This is the fixed iron core of a relay magnet, on which a moving plunger lands after a 2.3 mm stroke. With the top of a steel can's floor as datum, the floor is 1.2 mm thick with a 9.8 mm hole, through which the core must be fastened for good. A coil former stands on the core at 1.2 mm, with a bore that narrows from 10.8 mm there to 10.67 mm at 7 mm, the plunger's nose, which widens from 6.6 to 9.1 mm over 2.2 mm, comes to rest at 4.8 mm, and a 3 mm rod slides through the centre. A 6 mm clip on that rod rises from below to −1.4 mm. The yearly number is 200,000.

Flux and quantity point to soft steel, so the core is cold headed from C10C, drilled for the rod and zinc plated.

- **Body:** 10.5 mm across and 7 mm high, with clearance all round in the former of 0.15 mm at the foot and 0.09 mm at the top.
- **Nose pocket:** a cone from 9.2 to 6.7 mm, 2.2 mm deep. It follows the plunger's nose with 0.05 mm at the side, so the plunger lands on flat faces and does not wedge.
- **Foot:** 17 mm across and 1.2 mm thick. It feeds the can's floor through π × 17 × 1.2 = 64 mm²; the bare body would offer only 40 mm².
- **Spigot:** 9.6 mm outside and 7.6 mm inside. Its 1 mm wall is thin enough to roll over to 11 mm under the floor, and the hollow leaves room for the clip.
- **Rod hole:** 3.2 mm, countersunk to 4.4 mm below to lead the rod in.

CAD program (CadQuery, mm):

```python
"""Pole. Its foot stands on z = 0, on the can's floor."""

import cadquery as cq

ROD_HOLE = 3.2
CAN_T = 1.2
POLE_D, POLE_H, FOOT_D, FOOT_H = 10.5, 7, 17, 1.2  # the foot spreads the flux into the can
SPIGOT_D, SPIGOT_BORE, STAKE_D, STAKE_H, ROD_SINK = 9.6, 7.6, 11, 0.6, 4.4  # hollow spigot, rolled over, and lead-in for the rod
CONE_D = 9.2
CONE_TIP_D = 6.7
CONE_H = 2.2
staked = True

tail = STAKE_H * (STAKE_D**2 - SPIGOT_BORE**2) / (SPIGOT_D**2 - SPIGOT_BORE**2)
end_d, end_h = (STAKE_D, STAKE_H) if staked else (SPIGOT_D, tail)

cone = cq.Workplane(
    obj=cq.Solid.makeCone(CONE_TIP_D / 2, CONE_D / 2, CONE_H, pnt=cq.Vector(0, 0, POLE_H - CONE_H))
)
spigot = cq.Workplane("XY").circle(SPIGOT_D / 2).extrude(-CAN_T)
stake = cq.Workplane("XY", origin=(0, 0, -CAN_T)).circle(end_d / 2).extrude(-end_h)
bore = cq.Workplane("XY").circle(SPIGOT_BORE / 2).extrude(-(CAN_T + tail))

pole = (
    cq.Workplane("XY")
    .circle(FOOT_D / 2)
    .extrude(FOOT_H)
    .union(cq.Workplane("XY").circle(POLE_D / 2).extrude(POLE_H))
    .edges(">Z")
    .chamfer(0.2)
    .cut(cone)
    .union(spigot)
    .union(stake)
    .cut(bore)
    .copyWorkplane(cq.Workplane("YX"))
    .pushPoints([(0, 0)])
    .cskHole(ROD_HOLE, ROD_SINK, 90)
)

result = pole
```
